- The jaw of a two-jaw robot hand that a servo moves; it turns the other jaw by teeth.
- Datum: its M3 pivot; x along the shut finger, y towards the other jaw, whose pivot is at (0, 18). Shut, the hand's middle line is y = 9.
- Other jaw: module 2, nine-tooth pitch, 25° pressure angle. Shut, its teeth stand 10° off the line of centres on the finger's side and 30° on the other.
- Both run between plates 4 apart, with a 0.4 washer on each face. The plates end in a nose of radius 16.5 about (-7.5, 9).
- Drive: servo shaft at (-18.6, 9), crank 20, coupler 16, up to 9.4 N. The coupler's M3 pin has its head at the plates' level, so it must stay outside them.
- Opens 66°. Holds a 15 g counter, 6 thick, about 28 from the pivot.
- 400 a year.

Plates 4 mm apart, less two washers, leave 3.2 mm, so the jaw is 3 mm acrylic. A laser cuts teeth, finger and pin eye in one outline.

As the jaw opens, the line to its mate moves from 90° to 156° on it. Four teeth at 60°, 100°, 140° and 180° cover that and fall between the mate's.

The coupler's pin is at (9, -6), 10.8 mm from the pivot, where its head stays clear of the plates through the whole opening. Shut, the coupler pushes 6.7 mm off the pivot: 9.4 N gives 0.063 N m. Half goes to the mate, which leaves 1.1 N at 28 mm with the servo stalled. The counter needs about 0.25 N at a friction of 0.3.

The finger hooks in to a flat about 8 mm long that toes in by 5°. The two flats come parallel at a gap of 5.8 mm, which suits the 6 mm counter.

The model, in OpenSCAD:

```openscad
// Driven jaw.

$fn = 96;

SHEET = 3;
M3_HOLE = 3.2;
END_PLAY = 0.1;
GRIP_END = 3.7;
// teeth that a laser can cut
MODULE = 2;
TEETH = 9;
PRESSURE_ANGLE = 25;
BACKLASH = 0.2;
GEAR_CENTRES = MODULE * TEETH;
TIP_R = GEAR_CENTRES / 2 + 0.9 * MODULE;
ROOT_R = GEAR_CENTRES / 2 - 1.2 * MODULE;
BASE_R = GEAR_CENTRES / 2 * cos(PRESSURE_ANGLE);
JAW_LENGTH = 32;
// the coupler's pin stands at the root of the finger, whose flat toes in
JAW_PIN = [9, -6];
JAW_TOE = 0.8;

function polar(radius, angle) = radius * [cos(angle), sin(angle)];

function degrees(radians) = radians * 180 / PI;

function involute(radius) =
    let (roll = acos(min(BASE_R / radius, 1)))
    degrees(tan(roll)) - roll;

function half_angle(radius) =
    90 / TEETH - degrees(BACKLASH / 2 / GEAR_CENTRES)
    + involute(GEAR_CENTRES / 2) - involute(radius);

// Points on the arc from a through b to c.
function arc(a, b, c, steps = 12) =
    let (
        u = b - a,
        v = c - a,
        d = 2 * (u.x * v.y - u.y * v.x),
        centre = a + [v.y * (u * u) - u.y * (v * v), u.x * (v * v) - v.x * (u * u)] / d,
        start = atan2(a.y - centre.y, a.x - centre.x),
        end = atan2(c.y - centre.y, c.x - centre.x)
    )
    [for (i = [0:steps]) centre + polar(norm(a - centre), start + (end - start) * i / steps)];

module tooth() {
    radii = [BASE_R, (BASE_R + TIP_R) / 2 - 0.3, TIP_R];
    ends = [for (r = radii) polar(r, half_angle(r))];
    upper = arc(ends[0], ends[1], ends[2]);
    lower = [for (p = upper) [p.x, -p.y]];
    polygon([[0, 0], each lower, for (i = [len(upper) - 1:-1:0]) upper[i]]);
}

// A hub with a tooth at each angle; each flank is one arc through three points of the involute.
module gear_sector(angles) {
    circle(ROOT_R);
    for (angle = angles)
        rotate(angle) tooth();
}

// A polygon with every corner rounded.
module rounded(points, radius) {
    offset(r = -radius) offset(delta = radius)
        offset(r = radius) offset(delta = -radius)
            polygon(points);
}

// A hooked finger; when it is shut, its tip lies on the gripper's middle line,
// and the two flats are parallel on a 6 mm piece.
module finger() {
    grip = GEAR_CENTRES / 2 - END_PLAY;
    rounded([
        [0, 2.2], [18.5, 2.2], [23.5, grip - JAW_TOE],
        [JAW_LENGTH + 1, grip], [20, -5], [0, -5]
    ], 0.5);
}

module jaw() {
    linear_extrude(height = SHEET, center = true)
        difference() {
            union() {
                gear_sector([for (k = [-1:2]) 90 + (0.25 + k) * 360 / TEETH]);
                finger();
                hull() {
                    circle(GRIP_END);
                    translate(JAW_PIN) circle(GRIP_END);
                }
            }
            for (p = [[0, 0], JAW_PIN])
                translate(p) circle(M3_HOLE / 2);
        }
}

jaw();
```
